Around the turning glass disc of an encoder goes a part that keeps dust out and holds a light source in place over the disc's track. Heights count from its foot, which rests on the encoder's base round a centring step of 13.5 mm radius: a 26 mm disc turns between 3.1 and 4.1, and a circuit board closes the top at 11. From that board hangs a 3 mm LED with a 3.8 mm rim, 5.15 mm long, at x -11. Two M2 screws run from the board into the housing at radius 15.5 on 135 and 315 degrees. A sensor board 14 mm wide leaves toward -x between 0.6 and 1.4, with parts on top, and on the +y side a 1.3 mm hex key must reach a screw in the disc's hub at 6.5 and swing it about 10 degrees each way. A cover with a gasket later closes over the whole encoder. The mould may have no slides; 20,000 a year.

A plain ring does most of the work: 11 mm high, so that it also spaces the upper board, with a 0.9 mm wall and an inner radius of 13.6 mm at the foot. The disc keeps about 0.5 mm all round.

It is moulded in PBT-GF30, with 0.8 degree of draft on the ring and its posts because the walls are deep for their thickness. Every opening runs out at the foot or the top, so the tool needs no slides. The sensor board leaves through a notch at the foot, 15 mm wide and 2.6 mm high. The hex key enters through a notch 7 mm wide, open at the top, whose floor lies at 5.2 mm. Both notches stay open, the key's by just over 7 x 5.8 mm under the board, so the ring only shields the disc from loose dirt inside the cover; it is the cover's gasket that seals against dust from outside.

The LED sits in a block joined to the ring's wall. Its hole is 3.2 mm, which leaves the LED 0.1 mm to each side; the ring has another 0.1 mm round its centring step, so the light source stays within 0.2 mm of the track. A counterbore takes the rim. The block ends 2.6 mm above the disc. Two outside posts guide the screws.

The block, its hole and counterbore and the sides of both notches have the same 0.8 degree; straight, they would scrape along the steel for up to 5.8 mm as the part leaves the tool. The block narrows downward, by 0.06 mm to each side. Each opening keeps its size at its narrow end: the LED's hole at the bottom, the sensor board's notch at its top, and the key's notch at its floor, from where it widens to 7.2 mm under the board.

The part in OpenSCAD (millimetres):

```openscad
// Emitter holder.

$fn = 192;

FRONT_L = 12.5;
STACK_L = 38;
REAR_L = 10.5;
Z_STACK = FRONT_L;
Z_REAR = Z_STACK + STACK_L;
Z_FACE = Z_REAR + REAR_L;
MOUNT_L = 4;
RIM_T = 0.8;
BASE_T = 1.4;
// dust ring
RING_R = 13.6;
RING_T = 0.9;
RING_H = 11;
RING_DRAFT = 0.8;
BASE_HOLE = 2.3;
POST_R = 2;
RING_SCREW_AT = 15.5;
RING_SCREW_ANGLE = 135;
TRACK_R = 11;
DISC_LIFT = 2.5;
HUB_FLANGE_T = 1.2;
GRUB_AT = 4.6;
// the set screw's key, and the notch in which it swings the disc 11 degrees each way
HEX_KEY = 1.3;
SETTING_W = 7;
LED_D = 3;
LED_RIM_D = 3.8;
LED_RIM_T = 1;
LED_PLAY = 0.2;
SEAT_R = 2.8;
SEAT_H = 4.3;
Z_RING = Z_FACE + MOUNT_L + RIM_T;
Z_DETECTOR = Z_FACE + MOUNT_L + BASE_T;
Z_DISC = Z_DETECTOR + DISC_LIFT;
Z_HUB = Z_DISC - HUB_FLANGE_T;
DETECTOR_T = 0.8;
DETECTOR_W = 14;
// clears the detector board and its parts
NOTCH_W = DETECTOR_W + 1;
NOTCH_H = BASE_T - RIM_T + DETECTOR_T + 1.2;
eps = 0.01;

function polar(radius, degrees) = [radius * cos(degrees), radius * sin(degrees)];

RING_SCREWS = [for (a = [0, 180]) polar(RING_SCREW_AT, RING_SCREW_ANGLE + a)];
EMITTER = [-TRACK_R, 0];

// A rectangle drawn out from the height start; it narrows along length (negative: downward), or widens if the angle is negative.
module drafted(size, start, length, angle) {
    translate([0, 0, start])
        mirror([0, 0, length < 0 ? 1 : 0])
            linear_extrude(abs(length), scale = [for (s = size) 1 - 2 * abs(length) * tan(angle) / s])
                square(size, center = true);
}

// Round posts or core pins from the height start, that narrow along length (negative: downward), or widen if the angle is negative.
module posts(places, radius, start, length, angle) {
    narrow = radius - abs(length) * tan(angle);
    for (p = places)
        translate([p[0], p[1], start])
            mirror([0, 0, length < 0 ? 1 : 0])
                cylinder(h = abs(length), r1 = radius, r2 = narrow);
}

SETTING_FLOOR = Z_HUB + GRUB_AT - HEX_KEY - Z_RING;

lean = RING_H * tan(RING_DRAFT);

module ring() {
    difference() {
        union() {
            posts([[0, 0]], RING_R + RING_T, 0, RING_H, RING_DRAFT);
            posts(RING_SCREWS, POST_R, 0, RING_H, RING_DRAFT);
        }
        posts([[0, 0]], RING_R, -eps, RING_H + 2 * eps, RING_DRAFT);
    }
}

// Seat of the emitter, over the disc's track; it narrows downward, and its hole and counterbore widen upward
module seat() {
    hull() {
        posts([EMITTER], SEAT_R, RING_H, -SEAT_H, RING_DRAFT);
        translate([-RING_R, 0, 0])
            drafted([2 * lean, 2 * SEAT_R], RING_H, -SEAT_H, RING_DRAFT);  // ends inside the ring's wall
    }
}

difference() {
    union() {
        ring();
        seat();
    }
    posts([EMITTER], (LED_D + LED_PLAY) / 2, RING_H - SEAT_H - eps, SEAT_H + 2 * eps, -RING_DRAFT);
    posts([EMITTER], (LED_RIM_D + LED_PLAY) / 2, RING_H - LED_RIM_T - LED_PLAY, LED_RIM_T + LED_PLAY + eps, -RING_DRAFT);
    posts(RING_SCREWS, BASE_HOLE / 2 + lean, -eps, RING_H + 2 * eps, RING_DRAFT);
    // Notch over the detector board, widest at the foot
    translate([-RING_R, 0, 0])
        drafted([RING_R / 2, NOTCH_W], NOTCH_H, -NOTCH_H - eps, -RING_DRAFT);
    // Notch for the set screw's key, which trims the encoder's zero; widest at the top
    translate([0, RING_R, 0])
        drafted([SETTING_W, RING_R / 4], SETTING_FLOOR, RING_H, -RING_DRAFT);
}
```
